- Holds a small lithium pouch cell still under the circuit board of a toy quadcopter, and keeps the board's parts and solder joints from denting it.
- Datum: the point on the board's underside above the cell's centre. The cell's upper face is 3.7 mm below.
- The cell is 16 mm wide (x) and 19 mm long (y). Its full-height part runs from y = −5.5 to 9.5 mm, with edges rounded to 1 mm.
- A charging socket hangs from the board, its back face at y = −5.8 mm. It must not bear on the cell.
- Parts on the board's underside stand about 1 mm tall.
- In a 2 m fall, stopped in some 6.5 mm, the 3.4 g cell pushes up with about 10 N.
- It is fitted by hand before the board goes in, and has to stay put when the board is turned over.
- 100,000 a year.

A soft filler suits this gap, because it must press on a pouch and also give way over 1 mm parts. Foam 4 mm thick is squeezed by 0.3 mm between board and cell, which keeps the cell from rattling without pressing hard. Over the tallest parts it gives by about a third.

The pad is 15 × 15 mm. It butts on the socket's back at y = −5.8 mm and runs to 9.2 mm, so it covers nearly the whole full-height face and keeps the cell's shoulder off the socket. Spread over 225 mm², the 10 N of a fall is about 0.04 N/mm².

It is die cut from self-adhesive strip: one stroke a piece, and the sticky back holds it while the board is turned over. The corners are rounded to 1 mm so that they don't peel.

The part in FreeCAD (millimetres):

```python
"""Foam pad. Sticks under the board, over its parts and joints; it covers nearly the whole full-height face of the cell and presses it down.
Drawn from the middle of its underside; its sticky top, at z = 4, goes against the board, with its middle at y = 1.7 from the datum."""

import FreeCAD as App
import Part
from FreeCAD import Vector

FOAM, FOAM_CORNER = (15, 15, 4), 1  # drawn at its free thickness; the cell squeezes it by 0.3, and by a third over the board's parts

pad = Part.makeBox(FOAM[0], FOAM[1], FOAM[2], Vector(-FOAM[0] / 2, -FOAM[1] / 2, 0))
upright = [e for e in pad.Edges if e.BoundBox.ZLength > FOAM[2] / 2]
pad = pad.makeFillet(FOAM_CORNER, upright)

result = pad
Part.show(result)
```
